- Inner half of a drone's left aileron. It has the lever that the servo's rod moves.
- Datum: inner end of the hinge line, which is swept back 6°; distances run along it.
- Hinge: 3 mm rod through two wing lugs, each 5 wide and 7.2 high, at 30 and 232. The one at 232 places the aileron sideways.
- Wing cove: radius about 9.7 at the inner end and 9.3 at the outer. The trailing edge lies about 67 behind the hinge, 65 at the outer end.
- Outer half: bonded on at 256, on a face along the line of flight, with a 3 × 16 dowel 30 behind the hinge.
- Pushrod: 2 mm wire, 17 below the hinge, beside a servo arm at 177.
- Swing 20° each way against 0.3 N m, so 18 N in the rod, and 41 N at the servo's peak.
- Outdoors. 60 a year.

Light weight matters behind a hinge, and the shape is hollow, tapered and slotted. Sintered PA12 gives that in one piece, with a 0.9 mm skin and 2 mm end walls.

The nose is an arc about the hinge axis, 0.8 mm smaller than the cove, so the gap stays the same through the whole swing. The slot at 232 has 0.3 mm of side play and places the surface; the one at 30 has 1.5 mm, or two lugs would fight over the printed spacing. The hinge bore is 3.3 mm.

The horn is a 2.5 mm plate with its eye 17 mm below the axis. A rib stands inside the skin right above it, so the rod's 18 N, or 41 N at stall, goes into both skins and not into one thin wall. A 6 mm way through ribs and ends lets the powder out.

The model, in build123d:

```python
"""Left inner aileron."""

import math
from bisect import bisect
from functools import cache
from build123d import *

PRINT_BOND = 0.15
PLAY = 0.3
WING_ROWS = [(52, 14, -303, 16.4, 0), (68, 11, -296, 14.8, 0), (90, 7, -289, 13.3, 0), (120, 2, -282, 12.3, 0), (160, -2, -277, 12, 0),
             (250, -10, -271, 12, 0), (362, -20, -271, 12, 0), (425, -27, -275, 12, 0), (610, -54, -292, 12, 5),
             (780, -88, -308, 12, 9), (942, -130, -323, 12, 13), (1100, -185, -335, 11.5, 18), (1180, -226, -341, 11, 21),
             (1223, -260, -344, 11, 23), (1243, -294, -345, 11, 24), (1250, -322, -345, 11, 24)]
INCIDENCE, CAMBER, EDGE = 2.5, 2, 1.6  # degrees, % of the chord, thickness of a trailing edge
WING_SEAMS = (688, 942)  # bonded seams, since the printer's room is 380 long
SKIN = 0.9
RIB = 1.2
SEAM_DOWEL_D = 3
SEAM_DOWEL_L = 16
AILERON_DOWEL_X = -30
AILERON_FROM = 433
AILERON_TO = WING_SEAMS[1]
HINGE_XS = (-208, -260)
AILERON_LUGS = (30, 232, 480)
RUDDER_LUGS = (75, 318)
HINGE_D = 3
LUG_W = 5
LUG_R = 3.6
GUIDE_LUGS, LUG_FLOAT = (AILERON_LUGS[1], RUDDER_LUGS[0]), 1.5  # one lug places each surface; the others have side room
ARM_R = 17
ARM_T = 2.5
ARM_GAP = 2
SERVO_AHEAD = 44
SERVO_ALONG = 175
SERVO_COVER_AT = (-8, -15)
PUSHROD_D = 2
CUT, KEEP = Mode.SUBTRACT, Mode.INTERSECT


def blend(rows, at):
    """The row at a value of the first column, on curves that pass through all rows and never overshoot them."""
    rates = [[(v - u) / (b[0] - a[0]) for u, v in zip(a, b)] for a, b in zip(rows, rows[1:])]
    slopes = [rates[0], *([2 * p * q / (p + q) if p * q > 0 else 0 for p, q in zip(a, b)] for a, b in zip(rates, rates[1:])), rates[-1]]
    k = min(max(bisect([row[0] for row in rows], at) - 1, 0), len(rows) - 2)
    step = rows[k + 1][0] - rows[k][0]
    t = (at - rows[k][0]) / step
    return [(1 + 2 * t) * (1 - t) ** 2 * a + t * (1 - t) ** 2 * step * p + t * t * (3 - 2 * t) * b + t * t * (t - 1) * step * q
            for a, b, p, q in zip(rows[k], rows[k + 1], slopes[k], slopes[k + 1])]


def foil_point(front, rear, thick, camber, u, inset=0.0):
    """x and z on a NACA four-digit section; u runs from 1 (trailing edge, above) over 0 (nose) to -1."""
    def on_skin(u):
        f = 1 - math.cos(u * math.pi / 2)
        half = thick / 20 * (0.2969 * math.sqrt(f) - 0.126 * f - 0.3516 * f ** 2 + 0.2843 * f ** 3 - 0.1036 * f ** 4)
        mean = camber / 100 * (1 - ((f - 0.4) / (0.4 if f < 0.4 else 0.6)) ** 2)
        return Vector(front - f * (front - rear), 0, mean * (front - rear) + math.copysign(half * (front - rear) + f * EDGE / 2, u))
    way = (on_skin(u + 0.001) - on_skin(u - 0.001)).normalized()
    return on_skin(u) + Vector(-way.Z, 0, way.X) * inset


def wing_point(y, u, inset=0.0):
    _, front, rear, thick, rise = blend(WING_ROWS, y)
    point = foil_point(front, rear, thick, CAMBER, u, inset)
    sweep = blend(WING_ROWS, y + 0.5)[1] - blend(WING_ROWS, y - 0.5)[1]
    x = point.X - inset * (math.hypot(1, sweep) - 1) * (1 - abs(u)) ** 4
    return Vector(x, y, point.Z + rise + x * math.tan(math.radians(INCIDENCE)))


def wing_skin(x, y, face):
    """The point of the upper (1) or lower (-1) skin over x, y."""
    _, front, rear, *_ = blend(WING_ROWS, y)
    return wing_point(y, face * math.acos(1 - (front - x) / (front - rear)) * 2 / math.pi)


def wing_middle(x, y):
    return (wing_skin(x, y, 1) + wing_skin(x, y, -1)) / 2


def belly(x, y):
    """The plane that touches the wing's underside there, with z into the wing."""
    along, across = wing_skin(x + 5, y, -1) - wing_skin(x - 5, y, -1), wing_skin(x, y + 5, -1) - wing_skin(x, y - 5, -1)
    return Plane(wing_skin(x, y, -1), x_dir=along, z_dir=along.cross(across))


def block(x0, x1, y0, y1, z0, z1):
    return Solid.make_box(abs(x1 - x0), abs(y1 - y0), abs(z1 - z0), Plane((min(x0, x1), min(y0, y1), min(z0, z1))))


def slab(y0, y1):
    """All of the wing or fin between two stations."""
    return block(-1000, 100, y0, y1, -60, 60)


def rod(d, start, end):
    way = Vector(end) - Vector(start)
    return Solid.make_cylinder(d / 2, way.length, Plane(start, z_dir=way))


def peg(place, d, z0, z1):
    """A cylinder along the z axis of a place."""
    return place * Solid.make_cylinder(d / 2, z1 - z0, Plane.XY.offset(z0))


def across(y):
    """A sketch plane square to the hinge line, with the aileron's x and z as its own x and y; it faces inboard."""
    return Plane.XZ.offset(-y)


OUTBOARD = Rot(-90, 0, 0)
HINGE_ENDS = [wing_middle(x, y) for x, y in zip(HINGE_XS, (AILERON_FROM, AILERON_TO))]
HINGE_WAY, HINGE_L = (HINGE_ENDS[1] - HINGE_ENDS[0]).normalized(), (HINGE_ENDS[1] - HINGE_ENDS[0]).length
TRAILING = [(wing_point(y, 1) + wing_point(y, -1)) / 2 for y in (AILERON_FROM, AILERON_TO)]
HINGE_UP = (sum(HINGE_ENDS, Vector()) - sum(TRAILING, Vector())).cross(HINGE_WAY)
HINGE = Location(Plane(HINGE_ENDS[0], x_dir=HINGE_WAY.cross(HINGE_UP), z_dir=HINGE_UP))  # y runs along the hinge, x forward
AILERON_ROWS = [(along, (end - edge).cross(HINGE_WAY).length, (wing_skin(end.X, end.Y, 1) - end).length)
                for along, end, edge in zip((0, HINGE_L), HINGE_ENDS, TRAILING)]  # along the hinge, chord, nose radius
AILERON_DOWEL = Pos(AILERON_DOWEL_X, (WING_SEAMS[0] - (HINGE * Pos(AILERON_DOWEL_X, 0, 0)).position.Y) / HINGE_WAY.Y, 0) * OUTBOARD
SERVO_SPOT = (HINGE * Pos(SERVO_AHEAD, SERVO_ALONG, 0)).position
SERVO_FLOOR = belly(SERVO_SPOT.X + SERVO_COVER_AT[0], SERVO_SPOT.Y)
SERVO_LEAN = math.degrees(math.asin(SERVO_FLOOR.z_dir.dot(Plane(HINGE).x_dir)))
HORN = Pos(0, SERVO_ALONG, 0) * Rot(0, SERVO_LEAN, 0) * Pos(0, ARM_GAP, -ARM_R)


def flap_size(rows, along):
    (y0, chord0, r0), (y1, chord1, r1) = rows
    share = (along - y0) / (y1 - y0)
    return chord0 + share * (chord1 - chord0), r0 + share * (r1 - r0)


def flap_form(rows, y0, y1, inset=0.0):
    """A control surface about its hinge, the y axis: a round nose and two flanks to the trailing edge."""
    sections = []
    for y in (y0, y1):
        chord, r = flap_size(rows, y)
        lean = math.asin((r - EDGE / 2) / chord)
        r, back = r - inset, chord - (SKIN + 0.3) / math.tan(lean) * bool(inset) / 2
        top = Vector(-r * math.sin(lean), y, r * math.cos(lean))
        tail = Vector(-back, y, top.Z - (back + top.X) * math.tan(lean))
        under = lambda p: Vector(p.X, y, -p.Z)
        sections.append(Wire([Edge.make_three_point_arc(top, (r, y, 0), under(top)), Edge.make_line(under(top), under(tail)),
                              Edge.make_line(under(tail), tail), Edge.make_line(tail, top)]))
    return Solid.make_loft(sections, ruled=True)


def lug_slot(along, wall=0.0):
    half = (LUG_W + (PLAY if abs(along) in GUIDE_LUGS else LUG_FLOAT)) / 2 + wall
    return block(-LUG_R - 1 - wall, 15, along - half, along + half, -15, 15)


def dowel_seat(at, wider=2 * PRINT_BOND, deeper=PLAY):
    """The hole for a dowel across a seam, or the boss round it."""
    return peg(at, SEAM_DOWEL_D + wider, -SEAM_DOWEL_L / 2 - deeper, SEAM_DOWEL_L / 2 + deeper)


@cache
def make_aileron_half(number):
    """0 is the inner half, with the horn, and 1 the outer. They are bonded together on the wing's seam"""
    y0, y1 = (AILERON_FROM + 1, WING_SEAMS[0], AILERON_TO - 1)[number:number + 2]
    cut = lambda a, b: HINGE.inverse() * slab(a, b)
    with BuildPart() as room:
        add(flap_form(AILERON_ROWS, -20, HINGE_L + 20, SKIN))
        add(cut(y0 + 2, y1 - 2), mode=KEEP)
        add([lug_slot(along, 3) for along in AILERON_LUGS] + [dowel_seat(AILERON_DOWEL, 3, 1.2)], mode=CUT)
        add([block(-80, 20, along - RIB / 2, along + RIB / 2, -15, 15) for along in (100, HORN.position.Y + ARM_T / 2, 335, 410)], mode=CUT)
    with BuildPart() as aileron:
        add(flap_form(AILERON_ROWS, -20, HINGE_L + 20))
        add(cut(y0, y1), mode=KEEP)
        if number == 0:  # horn
            eye = HORN.position
            with BuildSketch(across(eye.Y)):
                Polygon((eye.X + 2.9, eye.Z), (0, -4), (-26, -2), (eye.X - 2.2, eye.Z - 2), align=None)
                with Locations((eye.X, eye.Z)):
                    Circle(3.1)
                    Circle(PUSHROD_D / 2 + 0.1, mode=CUT)
            extrude(amount=ARM_T, dir=(0, 1, 0))
        add(room.part, mode=CUT)
        add([lug_slot(along) for along in AILERON_LUGS] + [dowel_seat(AILERON_DOWEL)], mode=CUT)
        add([rod(d, (x, -20, 0), (x, HINGE_L + 20, 0)) for d, x in ((HINGE_D + PLAY, 0), (6, -16))], mode=CUT)  # hinge bore, way out for powder
    return aileron.part


result = make_aileron_half(0)
```
